The user's key turns this gear to close a chuck. Distances run outward from the chuck's axis along the gear's own axis.

- The chuck body has a 25 mm bore from 35 to 50 mm, open at the rim, and an 8 mm bore in its hub out to 20 mm. The gear goes in from the rim.
- It drives a ring of 30 straight bevel teeth: module 2.25, 20°, addendum 0.85 module, profile shift -0.45, teeth thinned by a further 0.2 module at the pitch line, apex at the chuck's axis, toothed from 24.5 to 34.8 mm.
- A fixed pin, 4.8 mm thick, crosses the bore at 42.5 mm with its centre 12.5 mm beside the gear's axis. It must keep the gear in while letting it turn.
- Key: 9 mm square, 30 N m by hand.
- Greased; chips and dust can enter the socket.
- 1,200 a year, three to a chuck.

Eight teeth carry the whole 30 N m. At their middle the pitch radius is 8 mm, so the tooth force is 3.75 kN. That calls for a hard skin on a tough core: 16MnCr5, turned, toothed on five axes, case-hardened and ground where it runs.

So few teeth would be weak at the root, and the profile shift of +0.45 thickens them, as does the 0.2 module that the ring's teeth give up. I cap the tips at 24 mm, so the gear slides in through the 25 mm bore. A groove 2 mm wide behind the teeth lets the cutter run out. Its 15 mm core sees 16 x 30,000 / (π x 15³) = 45 MPa in torsion.

A 24.95 mm journal runs in the rim and a 7.95 mm nose in the hub, so the teeth are held at both ends. The bevel pushes outward with about 350 N. A groove 4.9 mm wide takes the pin and carries that.

The socket is broached 9 mm deep over a pilot hole that goes 1.5 mm deeper, which leaves room for chips.

CAD program (FreeCAD, mm):

```python
"""Pinion."""

from math import acos, atan, cos, degrees, hypot, pi, radians, sin, tan
import FreeCAD as App
import Part
from FreeCAD import Vector

EDGE = 0.5  # the usual chamfer
PINION_D = 25
PINION_END = 50
PINION_CHAMFER = 2
KEY_SQUARE, KEY_MOUTH = 9, 14
KEY_DEPTH, KEY_PILOT, KEY_PILOT_DEPTH = 9, 9.3, 10.5
NOSE_D, NOSE_X, RELIEF_D, RELIEF_W, PINION_PLAY = 8, 14, 15, 2, 0.05
PIN_X = 42.5
PIN_GROOVE = 4.9
PIN_ROOT = 19.6
MODULE, PINION_TEETH, SCROLL_TEETH, PRESSURE_ANGLE = 2.25, 8, 30, 20  # straight bevel gears
ADDENDUM, SHIFT, THICKEN = 0.85, 0.45, 0.2  # in modules; the pinion gains what the scroll loses
BACKLASH, FLANK_DEPTH = 0.12, 2.1
TEETH_IN, TEETH_OUT, TIP_D, GAP_ENDS = 24.5, 35.5, 24, (0.68, 1.09)
PINION_CONE = atan(PINION_TEETH / SCROLL_TEETH)
PINION_GEAR = (PINION_TEETH, PINION_CONE, 1)
CONE_LENGTH = MODULE / 2 * hypot(PINION_TEETH, SCROLL_TEETH)
PINION_TIP = tan(PINION_CONE + atan((ADDENDUM + SHIFT) * MODULE / CONE_LENGTH))  # slope of the tip cone


def turned(profile):
    """A solid of revolution about z, from its (radius, z) corners."""
    points = [Vector(r, 0, z) for r, z in profile]
    face = Part.Face(Part.makePolygon(points + points[:1]))
    return face.revolve(Vector(0, 0, 0), Vector(0, 0, 1), 360)


def drilled(d, depth):
    """A blind hole down from z = 0, ending in the point of its drill."""
    return turned([(0, 0), (d / 2, 0), (d / 2, -depth), (0, -depth - 0.3 * d)])


def gap_section(teeth, cone, sign):
    """A gap of a bevel gear on its back cone, x outward from the pitch point: involute flanks and a round root."""
    pitch_r, pressure = MODULE * teeth / 2 / cos(cone), radians(PRESSURE_ANGLE)
    base_r = pitch_r * cos(pressure)
    half = (MODULE * (pi / 2 - sign * (2 * SHIFT * tan(pressure) + THICKEN)) + BACKLASH) / (2 * pitch_r) - tan(pressure) + pressure

    def flank(r):
        roll = acos(base_r / r)
        angle = half + tan(roll) - roll
        return Vector(r * cos(angle) - pitch_r, r * sin(angle), 0)

    low, high = max(base_r, pitch_r - FLANK_DEPTH), pitch_r + (ADDENDUM + sign * SHIFT + 0.1) * MODULE
    side = [flank(low), flank((2 * low + high) / 3), flank(high)]
    other = [Vector(p.x, -p.y, 0) for p in side]
    tip = Vector(side[2].x + MODULE, 0, 0)
    arc = Part.Arc(*side).toShape()

    # the root is tangent to both flanks, with its centre on the x axis
    tangent = arc.tangentAt(arc.FirstParameter)
    root_x = side[0].x + side[0].y * tangent.y / tangent.x
    root_r = hypot(side[0].x - root_x, side[0].y)
    return Part.Wire([
        arc,
        Part.LineSegment(side[2], tip).toShape(),
        Part.LineSegment(tip, other[2]).toShape(),
        Part.Arc(other[2], other[1], other[0]).toShape(),
        Part.Arc(other[0], Vector(root_x - root_r, 0, 0), side[0]).toShape(),
    ])


def tooth_gap(teeth, cone, sign):
    """One gap of a straight bevel gear about z, whose apex is the origin."""
    section = gap_section(teeth, cone, sign)
    ends = []
    for f in GAP_ENDS:
        end = section.copy()
        end.scale(f, Vector(0, 0, 0))
        end.translate(Vector(0, 0, f * CONE_LENGTH))
        end.rotate(Vector(0, 0, 0), Vector(0, 1, 0), degrees(cone))
        ends.append(end)
    return Part.makeLoft(ends, True, True)


def pinion_profile():
    """The outside, from the nose; z counts from the chuck's axis."""
    r, nose, journal = (PINION_D - PINION_PLAY) / 2, (NOSE_D - PINION_PLAY) / 2, TEETH_OUT + RELIEF_W
    return [(nose - EDGE, NOSE_X), (nose, NOSE_X + EDGE), (nose, TEETH_IN - 1), (nose + EDGE, TEETH_IN), (TEETH_IN * PINION_TIP, TEETH_IN),
            (TIP_D / 2, TIP_D / 2 / PINION_TIP), (TIP_D / 2, journal), (r, journal), (r, PINION_END - PINION_CHAMFER), (r - PINION_CHAMFER, PINION_END)]


def pinion_grooves():
    """Start, width and root diameter of the cutter's run-out and of the pin's groove."""
    return [(TEETH_OUT, RELIEF_W, RELIEF_D), (PIN_X - PIN_GROOVE / 2, PIN_GROOVE, PIN_ROOT)]


pinion = turned([(0, NOSE_X), *pinion_profile(), (0, PINION_END)])
gap = tooth_gap(*PINION_GEAR)
pinion = pinion.cut([gap.rotated(Vector(0, 0, 0), Vector(0, 0, 1), i * 360 / PINION_TEETH) for i in range(PINION_TEETH)])
for z, width, root in pinion_grooves():
    pinion = pinion.cut(Part.makeCylinder(PINION_D / 2, width, Vector(0, 0, z)))
    pinion = pinion.fuse(Part.makeCylinder(root / 2, width, Vector(0, 0, z))).removeSplitter()

top = Vector(0, 0, PINION_END)
pinion = pinion.cut(drilled(KEY_PILOT, KEY_PILOT_DEPTH).translated(top))
pinion = pinion.cut(Part.makeCone(KEY_MOUTH / 2, 0, KEY_MOUTH / 2 / tan(radians(60)), top, Vector(0, 0, -1)))
pinion = pinion.cut(Part.makeBox(KEY_SQUARE, KEY_SQUARE, KEY_DEPTH, Vector(-KEY_SQUARE / 2, -KEY_SQUARE / 2, PINION_END - KEY_DEPTH)))

result = pinion.removeSplitter()
Part.show(result)
```
